One conductor is needed from a transformer bushing up to the lower end of its 10 kV fuse, 400 a year. It carries 9.24 A.

Datum: the bushing's axis, at the top of the brass nut on which the conductor rests. x points to the cabinet doors, y to the far side, z up.

- Bushing: vertical M12 stem at the origin; a spring washer and nut clamp from above.
- Fuse end: a post insulator's head, a vertical face at x = 218 looking toward +x. Its M8 screw is at y = 7, z = 418, and also clamps the fuse's clip.
- Earthed steel: the cabinet floor's lip, with its top edge at x = 190, z = -73, and the cabinet wall, whose inner face is at x = 92 from z = 243 upward, and at x = 98 under the insulator's foot.

Keep 120 mm of air to all earthed steel, for a 75 kV impulse. The space is open to outdoor air at -45 to +40 °C.

Clearance shapes this conductor, not current: 9.24 A in a 25 × 5 mm strip is only 0.07 A/mm². The width gives the 13.5 mm hole for the M12 stem 5.75 mm of metal on each side, and the strip holds its own shape between its two ends.

A strip that ran level and then turned straight up would pass 73 mm over the floor's lip. So it leaves the bushing level for 55 mm, climbs at 30° and then stands upright against the insulator's head. The slope passes the lip at about 130 mm, and the upright part is 126 mm from the wall, and 120 mm from the insulator's seat on it.

The two ends are 7 mm out of line sideways. That step is cut into the flat outline over 160 mm of height, so only two bends are needed, of 30° and 60°.

Aluminium 1350 conducts well and is light. It is laser-cut, bent and then tinned, because bare aluminium would grow an oxide film in the bolted joints.

The part in build123d (millimetres):

```python
"""HV link C."""

import math
from build123d import *

BOTH = (-1, 1)
THROUGH = 3000
NUT_H = {6: 5.2, 8: 6.8, 10: 8.4, 12: 10.8}
CLEAR = {5: 5.5, 6: 6.6, 8: 9, 10: 11, 12: 13.5}
WIDTH = 900
HALF = WIDTH / 2
BASE_H = 90
TANK_X = 320
SHEET = 2
HV_X = 380
FUSE_PITCH, FUSE_Z, POST_SPAN = 257, 1890, 390
FUSE_Y = [-FUSE_PITCH, 0, FUSE_PITCH]
POST_Z = [FUSE_Z + s * POST_SPAN / 2 for s in BOTH]
DIMPLE_H = 6
POST_H = 120
POST_X = HV_X + SHEET + DIMPLE_H
LINK_X, LINK_W, LINK_T = POST_X + POST_H, 25, 5
LINK_TAIL, LINK_RUN, LINK_RISE, LINK_SHIFT_Z = 15, 55, 30, (1500, 1660)
FOOT_H = 42
FLOOR_T = 4
PAN_H = 66
FLOOR_Z = BASE_H + FOOT_H
PAN_Z = FLOOR_Z + FLOOR_T
WALL_Z = PAN_Z + PAN_H
WALL_H = 780
RIM_Z = WALL_Z + WALL_H
RIM_T = 8
GASKET_GAP = 6
COVER_T = 6
COVER_Z = RIM_Z + RIM_T + GASKET_GAP
DECK_Z = COVER_Z + COVER_T
BUSHING_Y = 60
HV_BUSHING_X = -30
HV_BUSHING_PITCH = 190
HV_BUSHING_Y = [BUSHING_Y + k * HV_BUSHING_PITCH for k in (-1, 0, 1)]
RUBBER_GAP = 4
STEM_D = 12
PORCELAIN_Z = DECK_Z + RUBBER_GAP
HV_PORCELAIN_H = 240
CAP_H = 16
HV_CAP_Z = PORCELAIN_Z + HV_PORCELAIN_H + RUBBER_GAP
LINK_Z = HV_CAP_Z + CAP_H + NUT_H[STEM_D]


def frame_planes(origin):
    """Plan, flank and face planes on which the substation's own coordinates hold, for a piece with this origin."""
    return [Plane(-Vector(origin), plane.x_dir, plane.z_dir) for plane in (Plane.XY, Plane.XZ, Plane.YZ)]


def outline(points, radii=()):
    with BuildSketch() as sketch:
        Polygon(*points, align=None)
        for point, radius in zip(points, radii):
            if radius:
                fillet(sketch.vertices().sort_by_distance((*point, 0))[0], radius)
    return sketch.sketch


def circles(diameter, spots=((0, 0),)):
    with BuildSketch() as sketch:
        with Locations(*spots):
            Circle(diameter / 2)
    return sketch.sketch


def beside(points, distance):
    """The line that runs this far to the left of a line of points."""
    ways = [(Vector(b) - Vector(a)).normalized() for a, b in zip(points, points[1:])]
    lefts = [Vector(-way.Y, way.X) for way in ways]
    shifted = [Vector(p) + (a + b) * (distance / (1 + a.dot(b))) for p, a, b in zip(points, lefts[:1] + lefts, lefts + lefts[-1:])]
    return [(p.X, p.Y) for p in shifted]


def band(points, width):
    """A flat strip about a centre line."""
    return outline(beside(points, -width / 2) + beside(points, width / 2)[::-1])


def folded(points, thickness, radii=None):
    """The section of bent sheet that lies to the left of the points; inside radii are one thickness unless given."""
    radii = radii or [thickness] * (len(points) - 2)
    lefts = [(Vector(b) - Vector(a)).cross(Vector(c) - Vector(b)).Z > 0 for a, b, c in zip(points, points[1:], points[2:])]
    own = [0, *(r + thickness * left for r, left in zip(radii, lefts)), 0]
    other = [0, *(r + thickness * (not left) for r, left in zip(radii, lefts)), 0]
    return outline([*points, *beside(points, thickness)[::-1]], own + other[::-1])


def prism(sketch, plane, start, end, mode=Mode.ADD):
    extrude(plane.offset(start) * sketch, amount=end - start, dir=plane.z_dir, mode=mode)


def cut(sketch, plane, start=-THROUGH, end=THROUGH):
    prism(sketch, plane, start, end, Mode.SUBTRACT)


def trim(sketch, plane):
    prism(sketch, plane, -THROUGH, THROUGH, Mode.INTERSECT)


def holes(diameter, spots, plane, start=-THROUGH, end=THROUGH):
    cut(circles(diameter, spots), plane, start, end)


phase = 2

x, y = TANK_X + HV_BUSHING_X, HV_BUSHING_Y[phase]
_, flank, face = frame_planes((x, y, LINK_Z))
top, knee = POST_Z[0] + LINK_W / 2, LINK_Z + (LINK_X + LINK_T - x - LINK_RUN) * math.tan(math.radians(LINK_RISE))
with BuildPart() as link:
    prism(folded([(x - LINK_TAIL, LINK_Z), (x + LINK_RUN, LINK_Z), (LINK_X + LINK_T, knee), (LINK_X + LINK_T, top)], LINK_T), flank, -HALF, HALF)
    trim(band([(y, LINK_Z), (y, LINK_SHIFT_Z[0]), (FUSE_Y[phase], LINK_SHIFT_Z[1]), (FUSE_Y[phase], top)], LINK_W), face)
    holes(CLEAR[12], [(0, 0)], Plane.XY)
    holes(CLEAR[8], [(FUSE_Y[phase], POST_Z[0])], face)

result = link.part
```
